- Keeps fingers and cloth out of the gears at one end of a bag gripper's two rollers.
- Datum: the gripper box's flat underside, the middle between the rollers, and the end plate's inner face.
- Gears: centres 16 mm to either side and 21.8 mm down, 20.8 mm across the teeth. Teeth and hubs fill the length from 0.5 to 22 mm from the end plate. Two idler gears link them, centres 6.8 mm to either side and 8.2 mm down, 15.2 mm across the teeth.
- The rollers begin at 23 mm, on the same centres, and are 33.4 mm across. They must touch the bag before this part does.
- The box is 96 mm wide and offers two M3 threads, 42.5 mm to either side, 12 mm from the end plate. From 14 mm off the end plate on, two lips hang up to 7.6 mm down from it, 6 to 8 mm to either side. Between them a slot 12 mm wide goes 34 mm up into the box, and runs on over the idler gears to the end plate; the rollers draw the cloth up into it.
- Load: a finger's push, and bags rubbing past.
- 3,000 a year.

A strap that wraps round the gears from below can be one strip of sheet. At 3,000 a year it is cut by laser and bent seven times, with no tool of its own. Steel DC01, 1 mm thick, resists a finger's push and is painted.

The strip is 20 mm wide and runs from 2 to 22 mm from the end plate. The gaps of 2 mm to the plate and 1 mm to the rollers' ends are too narrow for a finger. But above the rollers a plain strap's end would be open, 5 mm high over their middles and 11 mm at the strap's sides, and cloth or a small fingertip could get in to the gears. It would be open in the middle too, where the rollers draw the cloth up between them: below their nip by a wedge 8 mm high and 11 mm wide, and above it into the slot.

So three tabs, cut with the strip, are bent in at that end, 1 mm from the rollers. A flap from each side reaches to 9 mm off the middle, 1 mm clear of the lip, and hangs 10.5 mm down, behind the roller. A finger pushes it near its bend, where the gap is highest. A tongue 10 mm wide stands up from the floor, passes between the gears' hubs and ends 32 mm up in the slot. Gaps of 1 to 2 mm stay round the tongue and beside the lips, and one of about 3 by 5 mm at each flap's bend, 11 mm from the nearest hub; all are too small for a finger.

The strap is screwed on before the rollers, as its flaps can't pass the hubs from below. The roller gears then slide in through its end, 0.6 mm clear of the tongue. To clean the gears, the rollers are drawn out first.

Inside, sides and floor are 13 mm from the gears' centres, 2.6 mm clear of the teeth. The underside is then 14 mm below the centres, and the rollers stand 2.7 mm lower, so they meet the bag first.

The feet reach 47 mm to either side, within the box's width. Their holes are 3.6 mm, so the screws can shift 0.3 mm each way and take up the error of the four bends between them.

The part in CadQuery (millimetres):

```python
"""Gear guard. A bent strap under the box that keeps fingers and cloth out of the gears.

The rollers lie along x, and z points up. The box's underside is at z = -90, the end plate's inner face at x = -66, and the middle between the rollers at y = 0.
"""

import math
import cadquery as cq

SPACER_H = 36
BOX_H = 54
BELT_TEETH = 50
PULLEY_TEETH = 20
BELT_PITCH = 3
BELT_CENTRES = (BELT_TEETH - PULLEY_TEETH) * BELT_PITCH / 2
MOTOR_Y = 26.5
MOTOR_Z = -68
ROLLER_Y = 16
ROLLER_Z = MOTOR_Z - math.sqrt(BELT_CENTRES**2 - (MOTOR_Y - ROLLER_Y) ** 2)
GUARD_X = -54
GUARD_W = 20
GUARD_T = 1
GUARD_BEND = 2
GUARD_ROOM = 13
GUARD_FOOT = 47
GUARD_SCREW_Y = 42.5
SHIFT_HOLE = 3.6  # lets an M3 screw shift 0.3 each way
TONGUE_W = 10  # the roller gears slide in on both sides of it
TONGUE_UP = 32  # in the slot
FLAP = [(9, -10.5), (21, -10.5), (26, -16), (26, -0.5), (9, -0.5)]  # from the middle and the box's underside; clear of the lips and the roller gears
FLAP_BEND = (-16, -5)  # its ends, below the bend of the strap's foot
RELIEF = 1  # beside each tab's bend

top, low, side = -SPACER_H - BOX_H, ROLLER_Z - GUARD_ROOM, ROLLER_Y + GUARD_ROOM
inside, outside = GUARD_BEND, GUARD_BEND + GUARD_T  # radii of the bends

guard = (
    cq.Workplane("YZ", origin=(GUARD_X, 0, 0))
    .moveTo(0, low - GUARD_T)
    .lineTo(side + GUARD_T - outside, low - GUARD_T)
    .tangentArcPoint((outside, outside))
    .lineTo(side + GUARD_T, top - GUARD_T - inside)
    .tangentArcPoint((inside, inside))
    .lineTo(GUARD_FOOT, top - GUARD_T)
    .lineTo(GUARD_FOOT, top)
    .lineTo(side + outside, top)
    .tangentArcPoint((-outside, -outside))
    .lineTo(side, low + inside)
    .tangentArcPoint((-inside, -inside))
    .lineTo(0, low)
    .close()
    .extrude(GUARD_W / 2, both=True)
    .mirror("XZ", union=True)
)
guard = guard.edges("|Z and (>Y or <Y)").fillet(GUARD_BEND)
guard = (
    guard.copyWorkplane(cq.Workplane("XY", origin=(GUARD_X, 0, top)))
    .pushPoints([(0, -GUARD_SCREW_Y), (0, GUARD_SCREW_Y)])
    .hole(SHIFT_HOLE, GUARD_T)
)

# A tongue bent up from the floor, and a flap bent in from each side, close the end towards the rollers
end, reach = GUARD_X + GUARD_W / 2, GUARD_BEND + 2 * GUARD_T
tabs = [((end, 0, low - GUARD_T), (0, -1, 0), top + TONGUE_UP - low + GUARD_T, TONGUE_W)]
for k in (-1, 1):
    tabs.append(((end, k * (side + GUARD_T), top + sum(FLAP_BEND) / 2), (0, 0, -k), side + GUARD_T - FLAP[2][0], FLAP_BEND[1] - FLAP_BEND[0]))
for at, across, long, wide in tabs:
    plane = cq.Plane(origin=at, xDir=(1, 0, 0), normal=across)  # at the bend's outer corner, its y along the tab
    relief = cq.Workplane(plane).center(-reach / 2, 0).box(reach, 3 * GUARD_T, wide + 2 * RELIEF)
    tab = (
        cq.Workplane(plane)
        .moveTo(-reach, 0)
        .lineTo(-outside, 0)
        .tangentArcPoint((outside, outside))
        .lineTo(0, long)
        .lineTo(-GUARD_T, long)
        .lineTo(-GUARD_T, outside)
        .tangentArcPoint((-inside, -inside))
        .lineTo(-reach, GUARD_T)
        .close()
        .extrude(wide / 2, both=True)
    )
    guard = guard.cut(relief).union(tab)
for k in (-1, 1):
    flap = (
        cq.Workplane("YZ", origin=(end, 0, 0))
        .polyline([(k * y, top + z) for y, z in FLAP])
        .close()
        .extrude(-GUARD_T)
    )
    guard = guard.union(flap)

result = guard
```
